Twenty book scanners a year each need a plate that carries the camera below the foot of a column. The datum is the camera screw's axis, which runs level through the plate; heights are in mm from it. A carrier plate covers the front face from 20 upward, with M6 screws at 68 and 90 and a 90 x 7 opening for the camera's strap at 36. A level brace closes the space above at 103. In front, a packing block 100 wide and 32 high is glued on, centred on the axis, and brings the camera's weight to the plate. A sleeve of 15 diameter surrounds the screw, passes through and must shift by 4 up and down in all. The camera's USB lead needs a clip with an M6 screw at 80 to one side and 2 below the axis. A 10 N camera hangs 58 ahead of the front face.

The plate hangs the camera from two screws, with a moment of 10 x 0.058 = 0.58 N m. Its weakest section is at the strap opening, where 200 - 90 = 110 mm remain. There the stress is 580/(110 x 9²/6) = 0.4 MPa, so 9 mm plywood is ample, and the laser cuts it without tooling.

The plate is 200 mm wide, which gives the cable clip wood around its screw 80 mm out. It reaches from 16 mm below the axis, flush with the packing block, to 102.7 mm above, 0.3 mm under the brace. That narrow gap also squares the plate to the brace when it is fitted.

The sleeve's opening is 15.6 mm wide and 19.6 mm high, so the sleeve moves by 4 mm and never bears on this plate. Only 6 mm of wood remains below it, but the block in front backs it up. The strap slot matches the carrier's.

The part in CadQuery (millimetres):

```python
"""Camera seat. y is the height above the table, with the camera screw's axis at x = 0, y = 702; the front face is at z = T."""

import cadquery as cq

T = 9  # beech-faced plywood, left bare; T is the sheet as measured
PLAY = 0.3  # under the brace, and all round the sleeve
M6_HOLE = 6.6
COLUMN_LOW = 814
CLIP_W = 7
SEAT_BOLTS = (792, 770)
STRAP_Z = 738
STRAP_L = 90
SEAT_W, SEAT_LOW = 200, 686
CAMERA_Z = 702
CAMERA_SHIFT = 4
SLEEVE_D = 15
SEAT_CLIP = (80, 700)

SLEEVE_HOLE = SLEEVE_D + 2 * PLAY

seat = (
    cq.Workplane("XY", origin=(0, SEAT_LOW, 0))
    .box(SEAT_W, COLUMN_LOW - T - PLAY - SEAT_LOW, T, centered=(True, False, False))
    .edges("|Z")
    .fillet(8)
    .faces(">Z")
    .workplane(origin=(0, 0, T))
    .pushPoints([SEAT_CLIP, *((0, z) for z in SEAT_BOLTS)])
    .hole(M6_HOLE)
    # Lets the camera screw, or its sleeve, move up and down.
    .pushPoints([(0, CAMERA_Z)])
    .slot2D(CAMERA_SHIFT + SLEEVE_HOLE, SLEEVE_HOLE, 90)
    .cutThruAll()
    .pushPoints([(0, STRAP_Z)])
    .slot2D(STRAP_L, CLIP_W)
    .cutThruAll()
)

result = seat
```
